A fuel tank hangs outside a machine's hood on four fixing points. This part provides an upper one, on a frame rail inside the hood.

Datum: the rail's top face and outer face; the rail is 30 mm wide.
- Fixing centre: 38 mm above the top face.
- The 2 mm hood sheet lies flat against the rail's outer face and stays flat up to 54 mm above the top; there it starts to curve inward.
- The tank's strap, 3 mm thick with a 6.6 mm hole, lies outside the sheet.
- Once the hood is on, the inside is reached by hand through the lid opening in its top, whose edge is 104 mm inboard of the rail's outer face.
- Full tank about 18 kg. Over bumps: 130 N down and 50 N outward at each point.
- 600 a year.

A loose nut would have to be held through the lid opening while the tank is lifted into place, so the tab holds the thread itself. I tap M6 straight into 6 mm plate: six turns, as deep as the screw is thick.

The tab stands on the rail with its outer face flush with the rail's, so the hood sheet is backed where the strap pulls on it. It is 30 mm wide, for a good length of weld at the foot. It ends 12 mm above the hole, 50 mm up, which keeps it 4 mm below the start of the hood's curve. The top corners are rounded to 8 mm.

The outward pull bends it most at the foot: 50 N x 38 mm = 1.9 N m on 180 mm³, about 11 MPa. Laser-cut mild steel is ample, and it welds readily to the rail.

The part in CadQuery (millimetres):

```python
"""Long tab, drawn lying flat: y runs up from the rail's top face, z outward from its outer face."""

import cadquery as cq

BAR = 30
SHOULDER_Z = 671
EAR_Z = (724, 372)

rise = EAR_Z[0] - SHOULDER_Z - BAR / 2

tab = (
    cq.Workplane("XY", origin=(0, 0, -6))
    .box(30, rise + 12, 6, centered=(True, False, False))
    .edges("|Z and >Y")
    .fillet(8)
    .faces(">Z")
    .workplane(origin=(0, rise, 0))
    .hole(6)
)

result = tab
```
